An operator in thin cleanroom gloves lifts a full wafer rack by this piece, with one hand. Design for 100 N straight up, at any temperature up to 300 °C, and without permanent bending.

It stands on a flat plate, 5.5 mm thick. Two M4 screws come up through the plate, 112 mm apart across the rack, and reach 8.8 mm above its top face; their spring washers pull with about 1500 N each. There is 55 mm of free height above the plate.

The rack is washed ultrasonically, rinsed and dried with hot nitrogen, so no pockets that hold water and no sharp edges that cut gloves. Nothing may give off vapour in the oven. We build 400 racks a year, with one of these on each.

A one-piece arch has no joints to trap water. I profile it from 7075 plate and hard anodise it; a few hundred a year don't call for a forging die.

The oven softens the alloy to about 45 MPa when hot, and that sets the grip. With 100 N in the middle of 112 mm, a 14 x 7 mm section with 1.5 mm rounded edges sees 2800 / 109 = 26 MPa.

The feet are 15 x 14 mm, with 10 mm of M4 thread for the 8.8 mm of screw. Over three quarters of the thread cylinder, 1500 N gives 18 MPa in shear, against about 26 hot. The blind holes open downward.

Corner radii of 25 mm outside and 16 inside suit an ordinary end mill. The opening is 97 mm wide at the feet and 35 high, under an arch of 42 mm. Thick fingers measure about 20 mm before the glove, and handles usually leave 30 mm or more; a 25.6 mm arch would leave only 18.6, too low for a safe one-handed lift. The 55 mm of free height allows the taller arch, and the stress in the grip is the same for both. The arch should still be tried with gloves.

CAD program (FreeCAD, mm):

```python
"""Handle."""

import FreeCAD as App
import Part
from FreeCAD import Vector

HEIGHT = 235.7
SLOTS, PITCH, FIRST_SLOT = 25, 6.39, 23.4
WALL_H = 2 * FIRST_SLOT + (SLOTS - 1) * PITCH
EDGE_R = 1.5
LIP_T = 6.5
TOP_Z = WALL_H - LIP_T
HANDLE_W = 14
HANDLE_SPAN = 127
HANDLE_H = HEIGHT - TOP_Z
FOOT_L, GRIP_T, ARCH_R, OPENING_R = 15, 7, 25, 16
TAP_DRILL = {3: 2.5, 4: 3.3}
TAPPED = (10, 11.5)
FOOT_Y = (HANDLE_SPAN - FOOT_L) / 2
SIDES = (1, -1)


def arch(span, height, radius):
    return [(span / 2, 0, 0), (span / 2, height, radius), (-span / 2, height, radius), (-span / 2, 0, 0)]


ARCH = arch(HANDLE_SPAN, HANDLE_H, ARCH_R)
OPENING = arch(HANDLE_SPAN - 2 * FOOT_L, HANDLE_H - GRIP_T, OPENING_R)[::-1]


def outline(corners):
    """Face in the YZ plane; rounded corners must be square, the first one sharp."""
    points = [Vector(0, u, v) for u, v, radius in corners]
    count = len(points)
    edges = []
    last = points[0]
    for i in range(1, count + 1):
        corner = points[i % count]
        radius = corners[i % count][2]
        if radius:
            back = (points[i - 1] - corner).normalize()
            ahead = (points[(i + 1) % count] - corner).normalize()
            start = corner + back * radius
            end = corner + ahead * radius
            centre = corner + (back + ahead) * radius
            middle = centre - (back + ahead).normalize() * radius
            edges.append(Part.LineSegment(last, start).toShape())
            edges.append(Part.Arc(start, middle, end).toShape())
            last = end
        else:
            edges.append(Part.LineSegment(last, corner).toShape())
            last = corner
    return Part.Face(Part.Wire(edges))


def tapped_hole(thread, depths, position):
    thread_room, drill_room = [
        Part.makeCylinder(diameter / 2, depth, position)
        for diameter, depth in zip((thread, TAP_DRILL[thread]), depths)
    ]
    return thread_room.fuse(drill_room).removeSplitter()


profile = outline(ARCH + OPENING)
profile.translate(Vector(-HANDLE_W / 2, 0, 0))
part = profile.extrude(Vector(HANDLE_W, 0, 0))

# Edges of both flanks, except those under the feet
flank_edges = [
    edge for edge in part.Edges
    if abs(abs(edge.CenterOfMass.x) - HANDLE_W / 2) < 1e-4 and edge.CenterOfMass.z > 1
]
part = part.makeFillet(EDGE_R, flank_edges)

for side in SIDES:
    part = part.cut(tapped_hole(4, TAPPED, Vector(0, side * FOOT_Y, 0)))

result = part
Part.show(result)
```
